Design the lower terminal of a 12 kV pole. It takes 1250 A from a flexible link inside the pole to a contact arm outside, and is cast into the pole's epoxy.

Datum: the pole's vertical axis, and the arm's level axis.
- The arm, 49 across with a hole of 17, seats square at 108 from the pole's axis.
- The link's pad lies level, with its top 10 below the arm's axis. It is 50 wide, ends at 59, and has a hole of 11 at 47. It comes from below.
- Up to 62 only the face for the link's pad is bare; all the rest, out to 94, lies in resin. The resin boss is 84 across and needs 15 round the metal.
- Keep 30 clear of the pole's axis, where a stem moves.

At 80 kA peak the neighbouring phase pushes the arm sideways with 1.0 kN, 82 beyond its seat. Racking pulls it with 370 N. The arm's bolt must not turn the terminal. 9,000 a year.

Conductivity comes first, so I use ETP copper, turned from drawn 45 bar and silver plated for the joints. It leaves 19.5 of resin round it. The bar runs from 35 to 108. Its end face takes the arm, with an M16 thread 27 deep.

For the link I mill a flat 10 below the axis, about 40 wide, with an M10 thread 23 deep at 47. The flat runs on to 74. Its last 12 are buried, and the resin under them keeps the bar from turning when the arm's bolt is tightened.

A groove 7 wide and 3 deep, from 79 to 86, fills with resin and takes the racking pull. Its edges are rounded by 1 and the inner end by 4, because sharp edges crack the resin. The flat's edges are rounded by 1 too where resin covers them: round the step at 74, and along both sides from 56, since the bare face has a round end and only its middle reaches 62. Nearer the pole's axis they stay sharp. There they lie in the resin's surface, and a rounding would let the resin run out into a thin lip on the link's pad.

The smallest section that carries the full current is in the groove: 39 across less the M16 hole, 990 mm2 or 1.3 A/mm2. Where the bar leaves the resin, the side push gives 1,000 N x 96 mm / 8,800 mm3 = 11 MPa. In the groove, where the bar is thinnest, it gives up to 1,000 N x 111 mm / 5,660 mm3 = 20 MPa, still little for drawn copper.

The model, in CadQuery:

```python
"""Lower terminal."""

from math import radians, tan
import cadquery as cq

COARSE = {3: 0.5, 4: 0.7, 5: 0.8, 6: 1, 8: 1.25, 10: 1.5, 12: 1.75, 16: 2}
DECK_Z = 120
LOWER_Z = 288
LOWER_H = LOWER_Z - DECK_Z
TERMINAL_FACE = 108
ROOM_H = 158
TERMINAL_D = 45
LOWER_FROM = 35
LINK_BOLT_X = 47
TERMINAL_FLAT, TERMINAL_GROOVE = 74, (79, 86, 3)  # where the flat ends; the groove's ends and depth
FLAT_SHARP = 56  # up to here the flat's side edges are bare and stay sharp
ARM_THREAD = 27
LINK_THREAD = 23


def tapped_hole(d, depth):
    """A blind thread below z = 0; its core hole goes three pitches deeper."""
    pitch = COARSE[d]
    core, floor = round(d - pitch + 0.01, 1) / 2, -depth - 3 * pitch
    return (
        cq.Workplane("XZ")
        .polyline([(0, 0), (d / 2, 0), (d / 2, -depth), (core, -depth), (core, floor), (0, floor - core / tan(radians(59)))])
        .close()
        .revolve(360, (0, 0), (0, 1))
    )


def make_keyed_bar():
    """The lower terminal's outside. The resin in its groove takes the racking pull, and that under its flat the arm bolt's torque; the flat's bare end is the link's pad."""
    r, (near, far, deep) = TERMINAL_D / 2, TERMINAL_GROOVE
    bar = (
        cq.Workplane("YZ", origin=(LOWER_FROM, 0, 0))
        .circle(r)
        .extrude(near - LOWER_FROM)
        .faces(">X")
        .workplane()
        .circle(r - deep)
        .extrude(far - near)
        .faces(">X")
        .workplane()
        .circle(r)
        .extrude(TERMINAL_FACE - far)
    )
    # the groove's edges and the outer end are rounded by 1, the inner end by 4
    bar = bar.edges("%CIRCLE and (not <X)").fillet(1)
    bar = bar.edges("<X").fillet(4)

    flat = (
        cq.Workplane("XY", origin=(0, 0, -TERMINAL_D))
        .box(TERMINAL_FLAT, 2 * TERMINAL_D, ROOM_H - LOWER_H + TERMINAL_D, centered=(False, True, False))
        .edges("|Y")
        .fillet(1)
    )
    bar = bar.cut(flat)

    # where resin covers the flat's edges they are rounded by 1: round the step, from which the rounding runs on along both sides
    bare = cq.Workplane("XY").box(FLAT_SHARP, 2 * TERMINAL_D, 2 * TERMINAL_D, centered=(False, True, True))
    step = cq.NearestToPointSelector((TERMINAL_FLAT, 0, -r))
    buried = bar.cut(bare).edges(step).fillet(1)
    return buried.union(bar.intersect(bare))


arm_hole = tapped_hole(16, ARM_THREAD).rotate((0, 0, 0), (0, 1, 0), 90).translate((TERMINAL_FACE, 0, 0))
link_hole = tapped_hole(10, LINK_THREAD).rotate((0, 0, 0), (1, 0, 0), 180).translate((LINK_BOLT_X, 0, ROOM_H - LOWER_H))

terminal = make_keyed_bar().cut(arm_hole).cut(link_hole)

result = terminal
```
